- A hand-set pivot is a 32 mm journal in a slit clamp. With the clamp loose, this part keeps the journal from being pulled out of its bore.
- It sits on the journal's flat end, which stands 0.2 mm out of the clamp's face and has an M5 thread on its axis, 12 mm deep.
- There are two such pivots in each machine. One bore opens to 33 mm at the face, the other to 32 mm. The narrower clamp face is 34 mm across.
- Load: a pull by hand along the axis, taken as 200 N. The part turns with the journal and may rub on the face.
- Sleeves and hands pass close by. Up to 10 mm may stand out from the face.
- 400 a year.

One disc serves both pivots, so it has to cover the larger mouth, 33 mm. At 38 mm diameter it overlaps that by 2.5 mm all round. On the narrow face it overhangs the sides by 2 mm, which does no harm, because it still bears above and below the bore.

A pull of 200 N is little for a 6.5 mm thick disc, so 6061 is strong enough. The journal's end stands 0.2 mm proud, so the cap tightens on the journal and leaves the pivot free to turn.

A single M5 countersunk screw on the axis holds it. As the cap turns with the journal, rubbing on the face could work the screw loose, so its thread is set with high-strength threadlocker. The 90 degree seat centres the disc and sinks the head flush. A 2 mm chamfer on the outer rim keeps it from catching sleeves. It is turned from bar, parted off, faced and anodised.

CAD program (build123d, mm):

```python
"""Journal cap."""

import math
from build123d import *

CLEAR = {2: 2.4, 3: 3.4, 4: 4.5, 5: 5.5, 6: 6.6, 8: 8.5}
COUNTERSINK = {3: 6.72, 4: 8.96, 5: 11.2}  # ISO 10642 heads
cap_d, cap_thickness = 38, 6.5


def chamfered(profile):
    """The corners of a profile; a third number is a chamfer at that corner."""
    points = []
    for k, (r, z, *size) in enumerate(profile):
        if not size:
            points.append((r, z))
            continue
        for other in (profile[k - 1], profile[(k + 1) % len(profile)]):
            share = size[0] / math.dist((r, z), other[:2])
            points.append((r + (other[0] - r) * share, z + (other[1] - z) * share))
    return points


def half_section(profile):
    """The sketch from which a round piece is revolved: (radius, z) corners."""
    with BuildSketch(Plane.XZ) as section:
        with BuildLine():
            Polyline(*chamfered(profile), close=True)
        make_face()
    return section.sketch


journal_cap_profile = [(CLEAR[5] / 2, 0), (cap_d / 2, 0, 0.4), (cap_d / 2, cap_thickness, 2), (COUNTERSINK[5] / 2, cap_thickness), (CLEAR[5] / 2, cap_thickness - (COUNTERSINK[5] - CLEAR[5]) / 2)]
profile = journal_cap_profile

with BuildPart() as piece:
    revolve(half_section(profile), Axis.Z)

result = piece.part
```
